- Links the roll motor to the tilt motor in a drone's camera gimbal.
- Datum: where the roll axis (fore and aft) and tilt axis (sideways) cross.
- Motors: 28 mm across, 15 mm long, with an 8 mm hollow shaft and M2 threads on an 8 mm radius. The roll motor's moving face is 35 mm behind the datum, the tilt motor's fixed face 21 mm to port.
- Three 1.8 mm leads with plugs come through the roll motor; one ends at the tilt motor, and two pass on through it. They can't be threaded through a closed bend.
- The camera swings within 24.7 mm behind the tilt axis.
- Unpowered, roll must stop at 50° each way: a free arc of 124°, centred below the roll motor, lies between two fixed lugs. Tilt must stop at 35° up and 95° down; the camera's 24° lug points forward, 30° below level.
- Load: under 0.1 kg at 3 g; motor peak 0.06 N m.
- 20 a year.

An elbow with a pad at each end joins the motors. Loads are only a few newtons, so the leads and stops set the shape. Printing in PA12 makes the curved channel possible.

The arm is 15 × 8.6 mm, bent at an 18 mm radius. A 5.5 mm channel follows its middle, open along the outer side by a 2.2 mm slit. Each 1.8 mm lead is laid in from the side, and its plug only has to pass the 8 mm holes at the ends.

The pads are 31 mm across. A 1 mm lip centres each motor, and two M2 screws hold it through 5 mm of nylon. The rear pad's inner face is 26 mm behind the datum, so the camera clears it by 1.3 mm.

Stops are part of the print. One 24° lug hangs beside the roll motor, and two beside the tilt motor meet the camera's lug. At a radius of about 16 mm, peak torque presses them with 4 N.

CAD program (FreeCAD, mm):

```python
"""Roll arm."""

import math

import FreeCAD as App
import Part
from FreeCAD import Vector

M2_CLEAR = 2.4
PRINT_PLAY = 0.2
CAMERA_X = -17
TORQUER_D, TORQUER_H, TORQUER_BORE, TORQUER_SCREW = 28, 15, 8, 8  # the bore passes a six-pole JST-SH plug
ROLL_FACE = 35
TILT_FACE = 23
GIMBAL_PAD_D, GIMBAL_ARM_W, GIMBAL_ARM_T = 31, 15, 9
DUCT_D = 5.5
DUCT_SLIT = 2.2
ROLL_ARM_X, ROLL_ARM_Y = CAMERA_X + TILT_FACE + TORQUER_H + GIMBAL_ARM_T / 2, ROLL_FACE - GIMBAL_ARM_T / 2
GIMBAL_GRIP = 5  # plastic under the head of a motor screw
GIMBAL_RANGES, OVERRUN = {"pan": (-150, 150), "roll": (-45, 45), "tilt": (-30, 90)}, 5  # the stops stand that far beyond each range
STOP_RS, STOP_ARC, STOP_L = (14.6, 17), 24, 9  # lugs beside the roll and tilt motors
X, Y, Z = Vector(1, 0, 0), Vector(0, 1, 0), Vector(0, 0, 1)
FLIP = App.Placement(Vector(0, 0, 0), App.Rotation(X, 180))
ROLL_MOTOR = App.Placement(Vector(0, ROLL_FACE + TORQUER_H, 0), App.Rotation(X, Z, -Y))
TILT_MOTOR = App.Placement(Vector(CAMERA_X + TILT_FACE + TORQUER_H, 0, 0), App.Rotation(Z, Y, -X))
CASE_SIDE, ROTOR_SIDE = FLIP, App.Placement(Vector(0, 0, TORQUER_H), App.Rotation())
ROLL_DUCT = [Vector(0, ROLL_ARM_Y, 0), Vector(ROLL_ARM_X, ROLL_ARM_Y, 0), Vector(ROLL_ARM_X, 0, 0)]
ELBOW_R = 18
ROLL_LUG, TILT_LUG = 270, 240  # where the moving lugs stand on their rotors' pads


def stop_lug(turn, root):
    """Stands on a pad at that angle, root deep, and reaches along the motor."""
    inside, outside = STOP_RS
    outline = [(inside, -STOP_L), (outside, -STOP_L), (outside, root - 1), (outside - 2, root), (inside - 2, root), (inside - 2, 0), (inside, 0)]
    points = [Vector(r, 0, z) for r, z in outline]
    profile = Part.Face(Part.makePolygon(points + points[:1]))
    lug = profile.revolve(Vector(0, 0, 0), Z, STOP_ARC)
    return lug.rotated(Vector(0, 0, 0), Z, turn - STOP_ARC / 2)


def fixed_lugs(joint, moving):
    """The angles, on the pad of a motor's case, of the two lugs that the moving one meets."""
    low, high = GIMBAL_RANGES[joint]
    return [low - OVERRUN - STOP_ARC - moving, high + OVERRUN + STOP_ARC - moving]


def motor_pad(lugs):
    """The pad of a gimbal motor, which sits at z = 0 inside its lip; z points away from the motor."""
    pad = Part.makeCylinder(GIMBAL_PAD_D / 2, GIMBAL_ARM_T + 1, Vector(0, 0, -1))
    pad = pad.makeFillet(2, [e for e in pad.Edges if e.CenterOfMass.z > GIMBAL_ARM_T - 0.01])
    for turn in lugs:
        pad = pad.fuse(stop_lug(turn, GIMBAL_GRIP)).removeSplitter()
    return pad


def motor_seat(turn):
    """What a pad loses: the motor's recess, the way for the harness's plugs and two counterbored screw holes."""
    seat = Part.makeCylinder(TORQUER_BORE / 2, GIMBAL_ARM_T)
    cuts = [Part.makeCylinder(TORQUER_D / 2 + PRINT_PLAY, 3, Vector(0, 0, -3))]
    for angle in (turn, turn + 180):
        x = TORQUER_SCREW * math.cos(math.radians(angle))
        y = TORQUER_SCREW * math.sin(math.radians(angle))
        cuts.append(Part.makeCylinder(M2_CLEAR / 2, GIMBAL_GRIP, Vector(x, y, 0)))
        cuts.append(Part.makeCylinder(2.2, 12, Vector(x, y, GIMBAL_GRIP)))
    return seat.multiFuse(cuts).removeSplitter()


def rounded_rectangle(width, height, radius):
    """A face in XY, centred on the origin."""
    x, y = width / 2 - radius, height / 2 - radius
    arcs = [
        Part.makeCircle(radius, Vector(cx, cy, 0), Z, angle, angle + 90)
        for cx, cy, angle in ((x, y, 0), (-x, y, 90), (-x, -y, 180), (x, -y, 270))
    ]
    edges = []
    for arc, following in zip(arcs, arcs[1:] + arcs[:1]):
        edges += [arc, Part.makeLine(arc.Vertexes[-1].Point, following.Vertexes[0].Point)]
    return Part.Face(Part.Wire(edges))


def sweep(profile):
    """Takes a profile, drawn in XY, from the roll motor round the elbow to the tilt motor."""
    first = profile.transformed(start.toMatrix())
    centre = corners[1] - Vector(ELBOW_R, ELBOW_R, 0)
    run = Vector(centre.x - corners[0].x, 0, 0)
    bend = first.translated(run)
    last = bend.rotated(centre, -Z, 90)
    return first.extrude(run).multiFuse([
        bend.revolve(centre, -Z, 90),
        last.extrude(Vector(0, corners[2].y - centre.y, 0)),
    ]).removeSplitter()


corners = ROLL_DUCT
across = Z
pads = [(ROLL_MOTOR * ROTOR_SIDE, 90, [ROLL_LUG]), (TILT_MOTOR * CASE_SIDE, 0, fixed_lugs("tilt", TILT_LUG))]

start = App.Placement(corners[0], App.Rotation(across, -Y, X))
arm = sweep(rounded_rectangle(GIMBAL_ARM_W, GIMBAL_ARM_T - 0.4, 2.5))
for place, _, lugs in pads:
    arm = arm.fuse(motor_pad(lugs).transformed(place.toMatrix())).removeSplitter()

duct = Part.Face(Part.Wire(Part.makeCircle(DUCT_D / 2)))
slit = Part.Face(Part.makePolygon([
    Vector(-DUCT_SLIT / 2, -GIMBAL_ARM_T, 0),
    Vector(DUCT_SLIT / 2, -GIMBAL_ARM_T, 0),
    Vector(DUCT_SLIT / 2, 0, 0),
    Vector(-DUCT_SLIT / 2, 0, 0),
    Vector(-DUCT_SLIT / 2, -GIMBAL_ARM_T, 0),
]))
arm = arm.cut(sweep(duct)).cut(sweep(slit))
for place, turn, _ in pads:
    arm = arm.cut(motor_seat(turn).transformed(place.toMatrix()))

result = arm.removeSplitter()
Part.show(result)
```
